A screw presses a steriliser's lid shut. This part spans the lid, carries the screw's nut and passes its reaction to two posts. It swings 120° sideways about one. Datum: screw axis, deck top; x toward the latch post.

- Pivot, x = −253: two bushes, 46 mm outside, 20 long, with 52 × 3 flanges; outer flange faces at z = 46 and 98.
- Latch post, x = 253: 55 mm diameter; notch from z = 47 to 83, ending 1 mm past its centre, inner corners of 6.5 mm radius, one side wall at y = −14. The beam arrives from +y.
- Nut: 38 × 45 mm, flange 48 × 6 below, underside z = 92.
- Guide rods: 14 mm, x = ±52.5, up to z = 148.
- Stop pin: 10 mm, x = −220.
- Cover screws, M5, on the +y side: x = ±205, z = 76; x = ±30, z = 158.
- Nut's key: M8 set screw, from the +y side, x = 0, z = 134.

The raised lid stays below z = 95 within 62 mm radius, and below 49 at 183. The wheel's hub descends to z = 172.

Upward load: 25.7 kN working, 41 kN at test. 600 a year.

At test each post takes 20.5 kN, which on a 253 mm arm bends the beam with 5.2 kN·m at the nut. There it is 80 mm wide and 70 high. Less the bores, that is 1.3 million mm⁴ with the far edge at 36 mm, so 145 MPa. S355 takes it.

I flame-cut the arched outline from 80 mm plate, then mill and bore it, and nickel-plate it. The underside is at z = 97 over the lid's centre and drops to 48 at the pivot. The top, at 168, stays under the hub.

The nut's flange bears from below, so load pushes it home. The eye is 46 mm high between the bush flanges.

At the latch the beam narrows to a tongue 28 mm wide, to suit the notch's wall, and 29 high: 20.5 kN on 22 mm gives 115 MPa. It has 1 mm of air under the notch's roof, and a 2 mm chamfer leads it in. The top of its tip has a 10 mm radius, which ends the flat 1.1 mm short of the notch's corner radius. With 7 mm, the flat's edge would meet that corner 0.1 mm before the flats touch; the load would then sit 34 mm out and give 175 MPa. S355 bears that, but the edge would be crushed. The rod holes are 14.5 mm, blind, and end 4 mm above the rods.

The part in FreeCAD (millimetres):

```python
"""Beam."""

import FreeCAD as App
import Part
from FreeCAD import Vector
from math import radians, sin, tan

SPAN = 253
TONGUE = (53, 82)
TONGUE_W, TONGUE_L, TONGUE_LEAD = 28, 38, 2
BEAM_W, BEAM_MID, EYE, EYE_SPOT = 80, (98, 168), (49, 95), 54
BUSH = (40, 46, 20, 52, 3)
STOP_R, STOP_D, STOP_IN, STOP_FIT = 33, 10, 18, 0.03
SCREW_D = 28
NUT_D = 38
NUT_L = 45
SPOT = (50, 1)
NUT_KEY_Z = 36
ROD_BORE = 14.5
ROD_X = 52.5
ROD_L = 62
SHROUD_SCREWS = [(-205, 76), (205, 76), (-30, 158), (30, 158)]
# the 10 mm radius on top of the tip ends the tongue's flat short of the notch's corner radius
BEAM = [(-SPAN - BEAM_W / 2 - 1, EYE[0] - SPOT[1]), (-200, EYE[0] - SPOT[1], 40), (-85, BEAM_MID[0] - SPOT[1], 40), (85, BEAM_MID[0] - SPOT[1], 40), (187, TONGUE[0], 40),
        (SPAN - 1, TONGUE[0], 7), (SPAN - 1, TONGUE[1] + 1, 10), (SPAN - TONGUE_L, TONGUE[1] + 1, 8), (45, BEAM_MID[1], 60), (-45, BEAM_MID[1], 60),
        (-190, EYE[1] + SPOT[1], 30), (-SPAN - BEAM_W / 2 - 1, EYE[1] + SPOT[1])]
TONGUE_FLAT, LEAD_FROM = SPAN - 31, SPAN - 25


def path(points, close=False):
    """Straight lines through (x, y), rounded where a point has a radius as its third number."""
    corners, ends = [], [Vector(p[0], p[1], 0) for p in points]
    for i, p in enumerate(points):
        if len(p) == 2:
            corners.append([ends[i]])
            continue
        a, b = [(ends[k % len(ends)] - ends[i]).normalize() for k in (i - 1, i + 1)]
        half = a.getAngle(b) / 2
        corners.append([ends[i] + a * (p[2] / tan(half)),
                        ends[i] + (a + b).normalize() * (p[2] * (1 / sin(half) - 1)),
                        ends[i] + b * (p[2] / tan(half))])
    edges = []
    for a, b in zip(corners, corners[1:] + corners[:int(close)]):
        edges.append(Part.LineSegment(a[-1], b[0]).toShape())
        if len(b) == 3:
            edges.append(Part.Arc(*b).toShape())
    return edges


def drill(body, d, depth, places, way=Vector(0, 0, -1), point=False):
    """Holes from each place along the way; a blind one ends in the drill's point."""
    holes = []
    for at in places:
        hole = Part.makeCylinder(d / 2, depth, Vector(*at), way)
        if point:
            hole = hole.fuse(Part.makeCone(d / 2, 0, d / 2 / tan(radians(59)), Vector(*at) + way * depth, way))
        holes.append(hole)
    return body.cut(holes)


def tapped(body, d, pitch, depth, places, way=Vector(0, 0, -1)):
    body = drill(body, d - pitch, depth + 3 * pitch, places, way, point=True)
    return drill(body, d, depth, places, way)


# side view, extruded wider than the beam, and the plan view that trims it
side = Part.Face(Part.Wire(path(BEAM, True))).rotated(Vector(0, 0, 0), Vector(1, 0, 0), 90)
side = side.translated(Vector(0, -BEAM_W, 0)).extrude(Vector(0, 2 * BEAM_W, 0))
outline = path([(-SPAN, -BEAM_W / 2), (SPAN - TONGUE_L, -BEAM_W / 2), (SPAN - TONGUE_L, -TONGUE_W / 2, 10), (SPAN, -TONGUE_W / 2),
                (SPAN, TONGUE_W / 2), (SPAN - TONGUE_L, TONGUE_W / 2, 10), (SPAN - TONGUE_L, BEAM_W / 2), (-SPAN, BEAM_W / 2)])
outline.append(Part.Arc(Vector(-SPAN, BEAM_W / 2, 0), Vector(-SPAN - BEAM_W / 2, 0, 0), Vector(-SPAN, -BEAM_W / 2, 0)).toShape())
plan = Part.Face(Part.Wire(outline)).extrude(Vector(0, 0, BEAM_MID[1]))
beam = side.common(plan)

beam = beam.cut(Part.makeBox(TONGUE_L, BEAM_W, 5, Vector(TONGUE_FLAT, -BEAM_W / 2, TONGUE[1])))
lead = Vector(LEAD_FROM, -TONGUE_W / 2, TONGUE[1] - TONGUE_LEAD)  # the chamfer that leads the tongue under the notch's roof
beam = beam.cut(Part.makeCone(0, 4, 4, lead))
wedge = Part.makePolygon([lead, lead + Vector(0, 4, 4), lead + Vector(0, -4, 4), lead])
beam = beam.cut(Part.Face(wedge).extrude(Vector(TONGUE_L, 0, 0)))

beam = drill(beam, SPOT[0], 5, [(0, 0, BEAM_MID[0])])
beam = drill(beam, EYE_SPOT, 5, [(-SPAN, 0, EYE[0])])
beam = drill(beam, EYE_SPOT, 5, [(-SPAN, 0, EYE[1])], Vector(0, 0, 1))
beam = drill(beam, BUSH[1], EYE[1], [(-SPAN, 0, EYE[1])])
beam = drill(beam, NUT_D, NUT_L + 1, [(0, 0, BEAM_MID[0])], Vector(0, 0, 1))
beam = drill(beam, SCREW_D + 2, BEAM_MID[1], [(0, 0, BEAM_MID[1])])
beam = drill(beam, ROD_BORE, ROD_L - 7, [(x, 0, BEAM_MID[0] - SPOT[1]) for x in (-ROD_X, ROD_X)], Vector(0, 0, 1), point=True)
beam = drill(beam, STOP_D - 0.2, STOP_IN + 2, [(STOP_R - SPAN, 0, EYE[1] + SPOT[1])], point=True)
beam = drill(beam, STOP_D - STOP_FIT, STOP_IN + 1, [(STOP_R - SPAN, 0, EYE[1] + SPOT[1])])
beam = drill(beam, 8, BEAM_W / 2, [(0, BEAM_W / 2, BEAM_MID[0] + NUT_KEY_Z)], Vector(0, -1, 0))
beam = tapped(beam, 5, 0.8, 12, [(x, BEAM_W / 2, z) for x, z in SHROUD_SCREWS], Vector(0, -1, 0))

result = beam.removeSplitter()
Part.show(result)
```
